At the return end of a conveyor, one chain sprocket turns with a short shaft in two bearings. Design the shaft. Lengths are from the chain's plane, midway between the bearings.

- Bearings: insert type, 35 mm bore, centred at ±140 mm. Their locking collars face outwards and end at ±171 mm. They slip onto the shaft and are locked by set screws.
- Sprocket: 35 mm bore with a 10 mm keyway, reaching from -8 to +32 mm. It is locked by a set screw over the key.
- Load: both chain strands pull the same way, 7 kN together, and 14 kN if the shuttle jams.
- The shaft is pushed in from the side through the sprocket. The bearings then slide on from both ends.
- 80 a year.

Slow insert bearings accept bright h9 bar, so the shaft is a sawn length of 35 mm bar with no turned seats. The steel is 42CrMo4, bought quenched and tempered; it is sawn and milled as it comes. At 350 mm long it stands 4 mm past each locking collar. Both ends have a 0.4 mm lead-in, because the bar is pushed through the sprocket and the bearings slide on over its ends.

The only milled feature is a round-ended keyseat, 10 mm wide, 5 mm deep and 40 mm long. Its middle lies 12 mm off the shaft's middle, so the key fills the sprocket's whole bore from -8 to +32 mm.

The pull acts midway between bearings 280 mm apart. 7 kN × 280 / 4 = 490 N m, and the section at the keyseat has about 3570 mm³, so the stress is 137 MPa. A jam doubles it to 275 MPa, which this steel, with a yield strength of 750 MPa, bears as a rare load.

The pull keeps its direction while the shaft turns, so the 137 MPa reverses at every turn. The keyseat's notch about doubles it, to 275 MPa, and C45 bar of this size endures only about 210 MPa. A shaft of C45 could crack at the keyseat in long running at 7 kN, and a thicker one would not enter the 35 mm bores of bearings and sprocket. Hence the 42CrMo4. Its tensile strength at this size is at least 1000 MPa; half of that, less two fifths for size and surface, leaves about 300 MPa that it endures. Harder steel feels a notch somewhat more, but handbooks apply the notch factor to the full section, which has 4210 mm³ and bears 116 MPa. Even 2.2 times that is only 256 MPa.

The model, in build123d:

```python
"""Tail shaft, along Z from one end; the chain's plane lies at Z = 175."""

from build123d import *

X = Vector(1, 0, 0)
Z = Vector(0, 0, 1)
KEYS = {28: (8, 7, 4, 3.3), 35: (10, 8, 5, 3.3), 50: (14, 9, 5.5, 3.8)}  # DIN 6885: width, height, depth in shaft and hub
KEY_LENGTH = 40
SHAFT_LEAD_IN = 0.4
SLIP_FIT = 0.1
SPROCKET_HUB = 24
SHAFT_D = 35  # bright h9 bar of 42CrMo4, quenched and tempered; C45 would tire at the keyseat
SHAFT_LONG = 350


def turned(profile):
    """A body of revolution about Z from (radius, z) corners."""
    with BuildPart() as piece:
        with BuildSketch(Plane.XZ):
            Polygon(*profile, align=None)
        revolve(axis=Axis.Z)
    return piece.part


def key_place(d, z):
    """Where a key lies in a shaft along Z: on its +X side."""
    return Location(Plane((d / 2 - KEYS[d][2], 0, z), x_dir=Z, z_dir=X))


def keyseat(d, z, length=KEY_LENGTH, plane=Plane.XY):
    """Cuts the seat of a round-ended key in the shaft being built."""
    add(plane.location * key_place(d, z) * make_key(d, length), mode=Mode.SUBTRACT)


def make_key(d, length=KEY_LENGTH):
    with BuildPart() as key:
        with BuildSketch():
            SlotOverall(length, KEYS[d][0])
        extrude(amount=KEYS[d][1])
    return key.part


d = SHAFT_D
length = SHAFT_LONG
seats = [(SHAFT_LONG / 2 + SPROCKET_HUB / 2, KEY_LENGTH)]
journal = 0

r, end, lead = d / 2, (d - SLIP_FIT * bool(journal)) / 2, SHAFT_LEAD_IN
near = [(r - lead, 0), (r, lead)]
far = [(r, length - journal - 1), (end, length - journal)] * bool(journal) + [(end, length - lead), (end - lead, length)]
with BuildPart() as piece:
    add(turned([(0, 0), *near, *far, (0, length)]))
    for z, long in seats:
        keyseat(d, z, long)
piece.part.stock = (d, length, seats, (near, far))

result = piece.part
```
